This shell holds at least 90 mL of water above a bicycle lamp's gas generator, and 50,000 are needed a year. Measured from the neck's upright centreline and the tank's level axis, it meets a closing wall of 59.8 mm diameter at its mouth, 22.5 mm ahead; the neck's flat top, 20.8 mm across with its edge rounded to 1.5 mm, and 27 mm below, with a 10 mm stem through it; a valve guide with a 10.5 mm shoulder, chamfered 0.3 mm, 28.3 mm above and an 8.2 mm spigot; a filler with a 12 mm spigot on the centreline, 50 degrees round from the top, on the left looking ahead; and a bracket lug with a flat 14 mm tongue that meets the skin 28.3 mm behind and 17.7 mm below, sloping down 36 degrees toward the front, with two 2 mm rivets, 1 mm behind and 5.5 mm ahead of that point. The lug brings jolts of about 50 N, and the bracket's link, swung right up, leaves 60 mm behind the centreline at the axis's height, but only 38.5 mm at 10.5 mm below it.

Water, rain and several soldered fittings point to brass, and the quantity pays for deep drawing. I use 0.5 mm C260, drawn in steps with anneals. The outside is 61 mm, which gives the closing wall a 60 mm bore with 0.2 mm for solder.

The tail is half an ellipsoid 55 mm long, followed by 8 mm of straight wall. That encloses 103 + 21 = 124 mL; with the air above the filler and the fittings taken off, about 105 mL remains. It ends 40.5 mm behind the centreline. The bracket comes nearest 10.5 mm below the axis, where the skin is 37.1 mm behind; square to the skin, that leaves 1.1 mm, so the tail can't grow.

A flat shoulder cannot seal on a curved skin, so I press three flats: for the neck, the valve guide and the lug. The first two run out toward the tail, so the die can let go. The lug's flat is 1.2 mm deep, which makes an oval of about 20 x 15 mm under its tongue. All holes are pierced after drawing, so they stay round.

CAD program (OpenSCAD, mm):

```openscad
// Tank.

$fn = 96;
BODY_FN = 120;  // facets round the body
EPS = 0.1;

T = 0.5;  // brass sheet
GAP = 0.2;  // on the diameter of a soldered seat
AXIS_Z = 117;
BODY_R = 30.5;
TAIL_X = -40.5;
TAIL_LENGTH = 55;
TANK_X = 22.5;
TAIL_CENTRE = TAIL_X + TAIL_LENGTH;
SPIGOT_Z = 90;
SPIGOT_R = 10.4;
STEM_D = 10;
BOSS_D = 10.5;
BOSS_SEAT_Z = 145.3;
BOSS_SPIGOT_D = 8.2;
FILLER_ANGLE = 50;
FILLER_SPIGOT_D = 12;
RIVET_HOLE = 2.1;

// A place round the lamp's axis whose z points outward, at an angle from the top.
module radial(x, angle, r = BODY_R) {
    rotate([-angle, 0, 0]) translate([x, 0, r]) children();
}

// A place on the tank's tail whose z is square to the skin and points outward, at an angle from the top.
module on_tank(x, angle) {
    r = BODY_R * sqrt(1 - pow((x - TAIL_CENTRE) / TAIL_LENGTH, 2));
    tilt = atan2((x - TAIL_CENTRE) * pow(BODY_R, 2), r * pow(TAIL_LENGTH, 2));
    radial(x, angle, r) rotate([0, tilt, 0]) children();
}

FLAT_X = -29;
FLAT_DEPTH = 1.2;
LUG_REACH = 6;
TONGUE_RIVETS = [5, 11.5];

// The seat of the bracket lug, whose z points into the tank.
module lug_flat() {
    on_tank(FLAT_X, 180) rotate([180, 0, 0]) translate([0, 0, FLAT_DEPTH]) children();
}

// A round hole through a wall, along the z of its place.
module pierce(d) {
    cylinder(d = d, h = 2 * (1 + d / 4), center = true);
}

// The tank's outside form, grown by so much: a quarter ellipse, then straight, turned about x.
module tank_section(grow = 0, front = TANK_X) {
    r = BODY_R + grow;
    tip = TAIL_X - grow;
    steps = BODY_FN / 4;
    rotate([0, 90, 0])
        rotate_extrude($fn = BODY_FN)
            polygon(concat(
                [[0, front], [r, front]],
                [for (i = [0 : steps])
                    let (a = 90 * i / steps)
                    [r * cos(a), TAIL_CENTRE - (TAIL_CENTRE - tip) * sin(a)]]
            ));
}

// A flat seat with a rounded floor edge, run out toward the tail.
module slot_dent(d, corner, grow = 0) {
    r = (d + GAP) / 2 + grow;
    fillet = corner + grow;
    steps = 8;
    hull()
        for (x = [-8, 0])
            translate([x, 0, -grow])
                rotate_extrude()
                    polygon(concat(
                        [[0, 0]],
                        [for (i = [0 : steps])
                            let (a = 90 * i / steps)
                            [r - fillet + fillet * sin(a), fillet - fillet * cos(a)]],
                        [[r, 8], [0, 8]]
                    ));
}

// Three flat seats, for the bracket lug, the neck and the valve guide. The last two run out toward the tail, so that the die lets go.
module tank_dents(grow = 0) {
    lug_flat() translate([-15, -15, grow - 5]) cube([30, 30, 5]);
    radial(0, 180, AXIS_Z - SPIGOT_Z) slot_dent(2 * SPIGOT_R, 1.2, grow);
    radial(0, 0, BOSS_SEAT_Z - AXIS_Z) slot_dent(BOSS_D, 0.5, grow);
}

module tank_holes() {
    radial(0, 0, BOSS_SEAT_Z - AXIS_Z) pierce(BOSS_SPIGOT_D + GAP);
    radial(0, 180, AXIS_Z - SPIGOT_Z) pierce(STEM_D + GAP);
    on_tank(0, FILLER_ANGLE) pierce(FILLER_SPIGOT_D + GAP);
    for (x = TONGUE_RIVETS)
        lug_flat() translate([x - LUG_REACH, 0, 0]) pierce(RIVET_HOLE);
}

module room() {
    difference() {
        tank_section(-T, TANK_X + EPS);
        tank_dents(T);
    }
}

module tank() {
    difference() {
        tank_section();
        tank_dents();
        room();
        tank_holes();
    }
}

tank();
```
